Two short connectors hold a camera pod beside a robot's turret, and the camera's cable with its plug passes through the rear one. The turret's side is a 3 mm aluminium plate. Measured from its inner face, the pod's axis lies 55 out. The pod is an aluminium tube of 90 outside and 86 inside diameter, parallel to the plate. Plate and pod both have round holes of 30.25 for the connector. A slit rubber bush for a 24 mm bore closes the cable's way. Each connector carries half of a 0.9 kg pod, shaken with up to 5 g. Spray reaches the joints. Four are used on each robot, so 240 a year.

A connector that also lets a cable through is a piece of tube, and 30 x 3 aluminium tube has the 24 mm bore that the bush wants. It only has to be sawn. 6061 welds to both the plate and the pod, and the welds seal the joints.

The length follows from the pod's curve. At the connector's edge, 15 off the middle, the pod's inner wall lies 55 − √(43² − 15²) = 14.7 from the plate's inner face. At 16 the connector stands at least 1.3 past that wall, so it fills the whole hole. Its other end is flush with the plate's inner face.

The load of about 22 N is trivial for this section, so bore and welding decide the wall and not strength.

CAD program (FreeCAD, mm):

```python
"""Pod boss. It joins pod and shroud; the camera's cable runs through the rear one."""

import FreeCAD as App
import Part
from FreeCAD import Vector

POD_BOSS_D = 30
POD_BOSS_BORE = 24
POD_BOSS_L = 16

outer = Part.makeCylinder(POD_BOSS_D / 2, POD_BOSS_L)
bore = Part.makeCylinder(POD_BOSS_BORE / 2, POD_BOSS_L)

result = outer.cut(bore)
Part.show(result)
```
